One of two beams in a bottle-packing head, this one carries load and also feeds air at 2 bar to twenty grippers. Measure from the middle of its length. An adapter above holds it by two M10 screws at ±55 mm. Three M12 posts hang below at 0 and ±392 mm, each pulling up to 350 N. Twenty G1/8 hose fittings point down, 18 mm to either side of ten gripper columns; these stand 72 mm apart in two groups of five, centred at ±200 mm. End legs, 56 mm wide, are screwed to the front at ±486 mm with two M8 each. The front also takes a valve at 195, a pressure switch at 340 and a terminal box at −236 mm. Supply air arrives from behind, and a hose passes air on to the second beam. 1,500 a year.

Running twenty hoses back to a valve would fill the head, so the beam itself is the manifold. A deep hole through a metre of bar is slow to drill; an extruded section brings the 14 mm channel with it. 6063-T6 extrudes well and takes an anodised coat.

The section is 60 × 50 mm and 1,030 mm long, enough to back the end legs. Bending is small: 350 N × 337 mm / 25,000 mm³ = 5 MPa in the full section. Room for air and threads sets the size.

The channel lies 14 mm behind the centreline and the load screws 14 mm in front of it, so no M10 or M12 hole can break into the air. Each G1/8 port needs only a 15 mm drilling to reach the channel. Supply air crosses above it to the valve, whose outlet returns through an 8 mm hole. M16 × 1.5 plugs close both ends.

CAD program (build123d, mm):

```python
"""Front beam."""

import math
from collections import namedtuple
from types import SimpleNamespace as Sizes
from build123d import *

UP, DOWN, FAR, REAR = Rot(-90, 0, 0), Rot(90, 0, 0), Rot(180, 0, 0), Rot(0, -90, 0)
Drilled = namedtuple("Drilled", "place d depth tap tap_depth pitch ream", defaults=(0, 0, 0, 0))
PITCH = {3: 0.5, 4: 0.7, 5: 0.8, 6: 1, 8: 1.25, 10: 1.5, 12: 1.75, 16: 2, 20: 2.5, 24: 3}  # ISO 261


def grid(xs, ys, z=0):
    return [Pos(x, y, z) for x in xs for y in ys]


def both(size):
    return -size, size


def on(frame, places, lift=0):
    return [frame * place * Pos(0, 0, lift) for place in places]


def plain(places, d, depth, ream=0):
    return [Drilled(place, d, depth, ream=ream) for place in places]


def tapped(places, size, depth, drill=0, pitch=0):
    pitch = pitch or PITCH[size]
    return [Drilled(place, round(size - pitch + 0.01, 1), drill or depth + 3 * pitch, size, depth, pitch) for place in places]


CUP_PITCH, CRATE_PITCH = 72, 400  # two crates of 5 x 4 bottles
CUP_X = [side * CRATE_PITCH / 2 + k * CUP_PITCH for side in both(1) for k in range(-2, 3)]
ADAPTER = Sizes(d=252, thick=40, hub=8, bore=62, screws=grid(both(55), both(100)))
BEAM = Sizes(long=1030, wide=60, high=50, y=86, channel=(14, -33), bore=14.5, row=-14)
POST = Sizes(d=32, long=150, x=(-392, 0, 392), stud=(12, 20))
LEG = Sizes(x=486, wide=56, long=560, thick=8, hole=14, holes=9, pitch=33, bar=30)
TERMINAL = Sizes(x=-236, wide=194, high=148, deep=76, wall=2.5)
VALVE, SWITCH = Sizes(x=195, size=(76, 62, 40)), Sizes(x=340, size=(76, 52, 36))
G8 = (9.73, 0.907)  # G1/8, ISO 228


def screw_length(size, grip):
    """The next length of the row in fives that gives about 1.5 diameters of thread."""
    return 5 * math.ceil((grip + 1.5 * size) / 5)


def blind(places, size, grip):
    """Tapped holes for screws that pass through grip."""
    return tapped(places, size, screw_length(size, grip) - grip + 2 * PITCH[size])


def drills(holes):
    """What drills, taps and reamers take out."""
    tools = []
    for h in holes:
        r = (h.ream or h.d) / 2
        mouth = [(h.tap / 2, 0.5), (h.tap / 2, -h.tap_depth), (r, -h.tap_depth)] if h.tap else [(r, 0.5)]
        points = [(0, 0.5), *mouth, (r, -h.depth), (0, -h.depth - 0.6 * r)]
        tools.append(h.place * Solid.revolve(Face(Wire.make_polygon([(x, 0, z) for x, z in points])), 360, Axis.Z))
    return tools


def air_ports(places, deep):
    return tapped(places, G8[0], 8, deep, G8[1])


def beam_front(x, z=-BEAM.high / 2):
    return Pos(x, -BEAM.wide / 2, z) * DOWN


BEAM_PORTS = [Pos(x + dx, BEAM.channel[0], -BEAM.high) * FAR for x in CUP_X for dx in both(CUP_PITCH / 4)]
VALVE.ports, SWITCH.ports = [Pos(-14, 12), Pos(5, -8)], [Pos(4, -8)]  # supply and outlet; the valve vents through its own silencer
SUPPLY_PORT = beam_front(VALVE.x) * VALVE.ports[0] * Pos(0, 0, -BEAM.wide) * FAR
LEG_SCREWS = [beam_front(x + dx, -15) for x in both(LEG.x) for dx in both(16)]
BLOCK_SCREWS, TERMINAL_SCREWS = grid(both(30), [0]), grid(both(70), [0])


def cross_port(front):
    return Pos(300 if front else -300, BEAM.wide / 2, BEAM.channel[1]) * UP


def beam_holes(front):
    holes = [*tapped([Pos(side * BEAM.long / 2, *BEAM.channel) * Rot(0, side * 90, 0) for side in both(1)], 16, 15, 20, 1.5), *air_ports([*BEAM_PORTS, cross_port(front)], 15),
             *blind(grid(both(55), [BEAM.row]), 10, ADAPTER.thick - ADAPTER.hub), *tapped([Pos(x, BEAM.row, -BEAM.high) * FAR for x in POST.x], POST.stud[0], POST.stud[1] + 3), *blind(LEG_SCREWS, 8, LEG.thick)]
    if front:
        holes += [*air_ports([SUPPLY_PORT], BEAM.wide + 1), *plain([beam_front(unit.x) * unit.ports[-1] for unit in (VALVE, SWITCH)], 8, 42),
                  *blind(on(beam_front(VALVE.x), BLOCK_SCREWS) + on(beam_front(SWITCH.x), BLOCK_SCREWS), 5, 40), *blind(on(beam_front(TERMINAL.x), TERMINAL_SCREWS), 6, TERMINAL.wall)]
    return holes


def beam_section():
    with BuildSketch(Plane.YZ) as profile:
        with Locations((0, -BEAM.high / 2)):
            RectangleRounded(BEAM.wide, BEAM.high, 2)
        with Locations(BEAM.channel):
            Circle(BEAM.bore / 2 - 0.25, mode=Mode.SUBTRACT)
    return profile.sketch


VALVE.socket = Pos(-VALVE.size[0] / 2 - 12, 8, 22) * REAR
SWITCH.socket = Pos(0, -SWITCH.size[1] / 2 - 12, 22) * DOWN
TERMINAL.lid_screws = grid(both(TERMINAL.wide / 2 - 8), both(TERMINAL.high / 2 - 8), TERMINAL.deep)
TERMINAL.sockets = {"supply": Pos(-30, 48, -12) * FAR, "valve": Pos(TERMINAL.wide / 2 + 12, 8, 22) * Rot(0, 90, 0), "switch": Pos(TERMINAL.wide / 2 + 12, -40, 50) * Rot(0, 90, 0),
                    "barrier": Pos(-TERMINAL.wide / 2 - 12, 0, 40) * REAR}
front = True

with BuildPart() as beam:
    extrude(beam_section(), BEAM.long / 2, both=True)
    add(drills(beam_holes(front)), mode=Mode.SUBTRACT)

result = beam.part
```
